Each undriven wheel of our turntable runs in a welded box, and a low pedestal joins that box to the frame above. Two of these plates stand lengthwise in the pedestal, 45 mm either side of its middle. That makes 200 a year.

They stand on the box's cover plate, which is 250 mm long, and carry a bolted top plate 44 mm higher. Three cross ribs of 6 mm plate pass through them, at the middle and 103 mm either side of it.

The wheel pushes up with 56 kN at worst, 10 mm to one side of the pedestal's middle. The top plate's bolts lie 160 mm either side of the middle, with 30 mm washers under it that a spanner must reach. The pedestal is welded by hand, and its top is faced afterwards, so it should stand square without a fixture. The pit is damp.

Plates that slot together hold themselves square, so this is a flat S235 blank, 6 mm thick, cut by laser and painted with its weldment.

Three slots, 6.6 mm wide, run down through the upper half of its 44 mm height. The cross ribs, slotted from below, drop into them, and the whole grid stands by itself for welding.

The foot is 246 mm long, which leaves 2 mm of the cover plate at each end for the weld. The ends lean outward by 10 mm, so the top edge is 266 mm long. That supports the top plate to within 27 mm of its bolts, yet stays 12 mm clear of the washers.

Strength is no issue: at the slots' bottom about 236 × 6 mm² remain. The plate nearer the wheel takes 56 × 55 / 90 = 34 kN, which is 24 MPa there. The thickness suits the weld and the 6 mm ribs.

The part in CadQuery (millimetres):

```python
"""Idle web."""

import cadquery as cq

TRACK_H = 20
HEIGHT = 425
SKIRT_H = 165
DECK_TOP = TRACK_H + HEIGHT
FRAME_UNDER = DECK_TOP - SKIRT_H
SLOT_PLAY = 0.6
WHEEL_D = 180
AXLE_Z = TRACK_H + WHEEL_D / 2
BOX_SHORT = 110
BOX_H = 145
BOX_DROP = 40
BOX_TOP = BOX_H - BOX_DROP
IDLE_L = 2 * BOX_SHORT
PED_T = 6
PED_END = 15
PED_FLARE = 10
PED_RIB_IN = 7
TOP_T = 13
SHIM_T = 2
PED_H = FRAME_UNDER - SHIM_T - TOP_T - PED_T - BOX_TOP - AXLE_Z


def rib_places(length):
    return [k * (length / 2 - PED_RIB_IN) for k in (-1, 0, 1)]


foot = IDLE_L + 2 * PED_END - 4
slots = rib_places(IDLE_L)
slot_y = PED_H

plate = (
    cq.Workplane("XY")
    .polyline([(-foot / 2, 0), (foot / 2, 0), (foot / 2 + PED_FLARE, PED_H), (-foot / 2 - PED_FLARE, PED_H)])
    .close()
    .extrude(PED_T)
)
notches = (
    cq.Workplane("XY")
    .pushPoints([(x, slot_y) for x in slots])
    .rect(PED_T + SLOT_PLAY, PED_H)
    .extrude(PED_T)
)

result = plate.cut(notches)
```
